- Lifts one corner of a quadcopter, turning clockwise seen from above: 27 N at 6,000 rpm from a motor that peaks at 0.7 N m. 16,000 a year.
- The nearest rotor's shaft is 451 mm away; keep 15 mm between the discs.
- Datum: top face of the motor, z up.
- Centre post: 8.92 mm diameter, top at z = 16.
- Mount: base 2.5 mm thick with two opposite hooks. Their posts fill 40° of arc from 10 to 12.5 mm radius. Heads reach 14.6 mm radius within the trailing 24° of each post, undersides at z = 9.8.
- A 12 mm spring on the base pushes up with about 7 N at z = 9.
- Fitted by hand: press down, turn 38°. It must stay on when the motor brakes, and must not fit a mount for the other rotation.
- Outdoors, −20 to +45 °C.

The neighbouring disc allows 436 mm; this propeller is 432 mm across with 152 mm of pitch. Glass-filled nylon is stiff enough for thin blades, and moulding gives their twist directly.

Each hook passes a window at the entry end of its slot. The windows match heads on the trailing end only, so a mount of the other hand is refused. Motor torque drives the posts to the slots' ends with 0.7/(2 × 0.01125) = 31 N each. In braking, the heads meet square lugs 1.2 mm high, which the hub must be pressed down to pass.

The web under the heads is 4.2 mm thick. The slots lie midway between the blades, away from their roots. A 9 mm bore, reamed over 7 mm of length, centres the hub with 0.08 mm of play, so the spring can still lift it.

Chord is widest, 43 mm, at 75 mm radius. From 50 mm radius the blades rise about 7 mm to the tips, so centrifugal pull works against the thrust's bending.

CAD program (build123d, mm):

```python
"""Propeller CW."""

import math
from build123d import *

DOWN = (0, 0, -1)
PROP_D, PROP_PITCH = 432, 152
POST_D = 9
POST_H = 16
MOUNT_R = 12.5
MOUNT_T = 2.5
HOOK_IN = 10
HOOK_OUT = 14.6
HOOK_Z = 9.8
HOOK_ROUND = 1.1
HOOK_ARC, HOOK_HEAD, HOOK_TURN, HOOK_PLAY = 40, 24, 38, 3  # degrees; the head stands on the post's trailing end
HOOK_AT = 90 + HOOK_TURN / 2  # from a blade to a locked hook: the slots lie midway between the blades
LUG_H, LUG_ARC = 1.2, 10  # the propeller is pressed down past its lugs to be turned
HUB_R, HUB_WALL, HUB_Z, HUB_PLATE, HUB_BOSS = 18, 2.8, (3, 12.5), 4.2, 8.4
SPRING_D = 12
SPRING_L = 6.5
BLADE_EDGE = 0.9
BLADE = [(11, 27, 4.4, 7.2, 0, 5, 3.4), (20, 24, 4.4, 7.1, 0, 11, 2.8), (32, 26, 4.3, 6.9, 0, 18, 1.7), (50, 35, 3.7, 6.8, 0, 23, BLADE_EDGE), (75, 43, 3.1, 7.2, 0, 90, BLADE_EDGE),
         (110, 41, 2.6, 8.6, 0, 90, BLADE_EDGE), (150, 33, 2.2, 10.6, -0.5, 90, BLADE_EDGE), (185, 24, 1.8, 12.4, -1.5, 90, BLADE_EDGE), (205, 16, 1.5, 13.5, -3, 90, BLADE_EDGE),
         (PROP_D / 2, 7, 1.3, 14.2, -5.5, 90, BLADE_EDGE)]


def tan(degrees):
    return math.tan(math.radians(degrees))


def polar(radius, degrees, x=0, y=0):
    return x + radius * math.cos(math.radians(degrees)), y + radius * math.sin(math.radians(degrees))


def shape(points, radius=0):
    """A polygon with rounded corners."""
    turn = sum(a[0] * b[1] - a[1] * b[0] for a, b in zip(points, [*points[1:], points[0]]))
    with BuildSketch() as sketch:
        Polygon(*(points if turn > 0 else points[::-1]), align=None)
        if radius:
            fillet(sketch.vertices(), radius)
    return sketch.face()


def sector(inner, outer, start, end):
    with BuildSketch() as sketch:
        with BuildLine():
            ThreePointArc(*[polar(outer, a) for a in (start, (start + end) / 2, end)])
            Line(polar(outer, end), polar(inner, end))
            ThreePointArc(*[polar(inner, a) for a in (end, (start + end) / 2, start)])
            Line(polar(inner, start), polar(outer, start))
        make_face()
    return sketch.face()


def prism(outlines, start, end, draft=0, plane=Plane.XY, mode=Mode.ADD):
    """Extrudes one outline or several on a plane, from one height to another; they narrow by the draft on their way."""
    way, solids = plane.z_dir * (end - start), []
    for outline in outlines if isinstance(outlines, list) else [outlines]:
        solid = Solid.extrude(plane.offset(start) * outline, way)
        walls = solid.faces().filter_by(lambda f: abs(f.normal_at().dot(plane.z_dir)) < 0.01)
        solids.append(solid.draft(walls, Plane(plane.offset(start).origin, z_dir=way), draft) if draft else solid)
    add(solids, mode=mode)


def turned(profile, plane=Plane.XY, mode=Mode.ADD):
    """Revolves points (radius, height) about a plane's z axis."""
    section = Plane(plane.origin, x_dir=plane.x_dir, z_dir=-plane.y_dir)
    revolve(section * shape(profile), Axis(plane.origin, plane.z_dir), mode=mode)


def ring(bore, d, start, end, plane=Plane.XY, mode=Mode.ADD):
    turned([(bore / 2, start), (d / 2, start), (d / 2, end), (bore / 2, end)], plane, mode)


def hole(at, along, d, depth, **more):
    """A hole of a drill jig: may be tapped, reamed or countersunk."""
    return dict(at=tuple(at), along=tuple(along), d=d, depth=depth, **more)


def drill(holes):
    cutters = []
    for h in holes:
        plane, r = Plane(h["at"], z_dir=h["along"]), h.get("ream", h["d"]) / 2
        mouth = [(r, -0.2)]
        if "tap" in h:
            mouth = [(h["tap"] / 2, -0.2), (h["tap"] / 2, h["tap_depth"]), (r, h["tap_depth"])]
        if "countersink" in h:
            mouth = [(h["countersink"] / 2, -1), (h["countersink"] / 2, 0), (r, h["countersink"] / 2 - r)]
        profile = shape([(0, mouth[0][1]), *mouth, (r, h["depth"]), (0, h["depth"] + r / tan(59))])
        cutters.append(Solid.revolve(plane.location * Plane.XZ.location * profile, 360, Axis(plane.origin, plane.z_dir)))
    add(cutters, mode=Mode.SUBTRACT)


def hook_head(hand):
    """From and to which angle a hook's head reaches, about the middle of its post."""
    return sorted((-hand * HOOK_ARC / 2, hand * (HOOK_HEAD - HOOK_ARC / 2)))


def camber_line(row, hand, shares):
    """Points (y, z) along a blade's middle line, from the trailing edge (0) to the leading edge (1), and the thickness at each."""
    radius, chord, thick, height, sweep, steepest, edge = row
    pitch = min(math.atan(PROP_PITCH / (2 * math.pi * radius)), math.radians(steepest))
    points = []
    for s in shares:
        arch = 4 * s * (1 - s)
        full = 2.6 * s * math.sqrt(max(1 - s, 0))
        points.append((hand * (sweep + (s - 0.5) * chord * math.cos(pitch)), height + (s - 0.5) * chord * math.sin(pitch) + 0.035 * chord * arch, edge + (thick - edge) * full))
    return points


CHORD_SHARES = (0, 0.2, 0.4, 0.6, 0.8, 0.93, 1)


def hub_slot(hand):
    """The track of a hook's post, with the window for its head at the entry end; about the middle of the locked post."""
    start, end = [angle - hand * HOOK_TURN for angle in hook_head(hand)]
    with BuildSketch() as outline:
        add(sector(HOOK_IN - 0.3, MOUNT_R + 0.2, *sorted((hand * (HOOK_ARC / 2 + 0.2), -hand * (HOOK_TURN + HOOK_ARC / 2 + HOOK_PLAY)))))
        add(sector(HOOK_IN - 0.3, HOOK_OUT + 0.4, start - HOOK_PLAY, end + HOOK_PLAY))
        fillet(outline.vertices(), HOOK_ROUND)
    return outline.face()


HUB_BORE = hole((0, 0, POST_H), DOWN, POST_D - 0.2, POST_H - MOUNT_T - SPRING_L + 1, ream=POST_D)  # centres the propeller on the bell's post
machined = True
hand = -1
machined = machined

low, high = HUB_Z
plate, inner = HOOK_Z - HUB_PLATE, HUB_R - HUB_WALL
with BuildPart() as blade:
    for row in BLADE:
        line = camber_line(row, hand, CHORD_SHARES)
        with BuildSketch(Plane.YZ.offset(row[0])):
            with BuildLine():
                back = Spline(*[(y, z + t / 2) for y, z, t in line], periodic=False)
                face = Spline(*[(y, z - t / 2) for y, z, t in line])
                Line(back @ 0, face @ 0)
                Line(back @ 1, face @ 1)
            make_face()
    loft()
    ring(0, 2 * HUB_R - HUB_WALL, -10, 20, mode=Mode.SUBTRACT)
with BuildPart() as propeller:
    middle, seat_z, cored = plate + HUB_PLATE / 2, MOUNT_T + SPRING_L, POST_D / 2 - 0.3
    turned([(cored, seat_z + 0.6), (cored + 0.6, seat_z), (SPRING_D / 2 + 0.3, seat_z), (SPRING_D / 2 + 0.4, plate), (inner - 0.5, plate), (inner + 0.1, plate - 0.6), (inner + 0.2, low),
            (HUB_R - 0.15, low), (HUB_R, middle), (HUB_R - 0.15, high - 0.6), (HUB_R - 0.8, high), (inner + 0.1, high), (inner, HOOK_Z), (HUB_BOSS + 0.6, HOOK_Z), (HUB_BOSS - 0.6, HOOK_Z + 1.5),
            (HUB_BOSS - 1, POST_H), (cored + 0.06, POST_H)], Plane.XY.rotated((0, 0, 90)))
    for turn in (0, 180):
        add(blade.part.rotate(Axis.Z, turn))
        hook = turn + hand * HOOK_AT
        prism(Rot(0, 0, hook) * hub_slot(hand), low, HOOK_Z, mode=Mode.SUBTRACT)
        behind = hook - hand * HOOK_ARC / 2
        prism(sector(MOUNT_R + 0.4, inner + 0.5, *sorted((behind, behind - hand * LUG_ARC))), HOOK_Z, HOOK_Z + LUG_H)
    if machined:
        drill([HUB_BORE])

result = propeller.part
```
